Design the lid of a small box that pupils build by hand, without tools, glue or screws. Water power opens it to nearly 70 degrees; a hand can fold it back to 180.

Measure in mm from the middle of the hinge line. Side walls, 3 thick, have their inner faces 47 to either side. Each carries an ear with a 7 hole on the hinge line; the ears reach 7 ahead, 7 behind and 8.5 up, with R4 top corners. The rim to be covered lies 1.5 below the line and ends 90 ahead. The rear wall's inner face is 7 behind. Nothing may stand out more than 60 to either side.

A plunger pushes from below, 16.75 ahead and 38 to one side. With the free edge held down, that push reaches 11 N. Keep the lid light, as a thumb lifts it through this short lever. We need 2,000 a year.

A separate hinge pin would be one more thing to lose, so the pivots are cut in one piece with the plate, by laser, from 3 mm MDF.

Each pivot is 5.9 mm wide. Its 6.6 mm diagonal turns in the 7 mm hole, and it ends 2 mm outside the wall. With the edge held, the hinge takes 11 × 73/90 = 9 N, nearly all on one pivot; 1.9 mm from the root that is about 2 MPa.

The plate is 100 mm wide, to land on the side walls, and reaches the full 90 mm forward. Near the hinge it narrows to 93.2 mm, with 0.4 mm of play at each ear. The neck runs 13 mm ahead, because the ears' corners lie 9.4 mm from the hinge line. Behind the line a 6 mm tail swings down inside the rear wall; its corner is 6 mm behind the line when it comes down to the wall's top, 1.5 mm below the line, and so passes 1 mm clear. The whole lid weighs about 21 g.

CAD program (CadQuery, mm):

```python
"""Lid. The origin is on the hinge line; the two pivots are cut in one piece with the plate."""

import cadquery as cq

SHEET = 3  # set to each batch of MDF as measured; the neck's width and the pivots' length follow
SIDE = 100
INSIDE = SIDE - 2 * SHEET
LEAD_IN = 0.8  # chamfer that starts a pivot in its hole
EAR_WIDTH = 14
HINGE_X = (EAR_WIDTH - INSIDE) / 2
PIVOT_WIDTH = 5.9  # its diagonal is 0.4 under the hole
PIVOT_PROUD = 2
LID_REACH = SIDE / 2 - HINGE_X
LID_TAIL = 6  # behind the hinge; it swings down 1 clear of the rear wall
LID_NECK = 13  # ahead of the hinge, the lid is narrowed to pass the ears
LID_END_PLAY = 0.4  # on each side

neck = INSIDE - 2 * LID_END_PLAY
pivots = (
    cq.Workplane("XY")
    .box(PIVOT_WIDTH, neck + 2 * (LID_END_PLAY + SHEET + PIVOT_PROUD), SHEET)
    .edges("|Z")
    .chamfer(LEAD_IN)
)
lid = (
    cq.Workplane("XY", origin=(LID_NECK, 0, 0))
    .box(LID_REACH - LID_NECK, SIDE, SHEET, centered=(False, True, True))
    .union(
        cq.Workplane("XY", origin=(-LID_TAIL, 0, 0))
        .box(LID_TAIL + LID_NECK, neck, SHEET, centered=(False, True, True))
    )
    .union(pivots)
)

result = lid
```
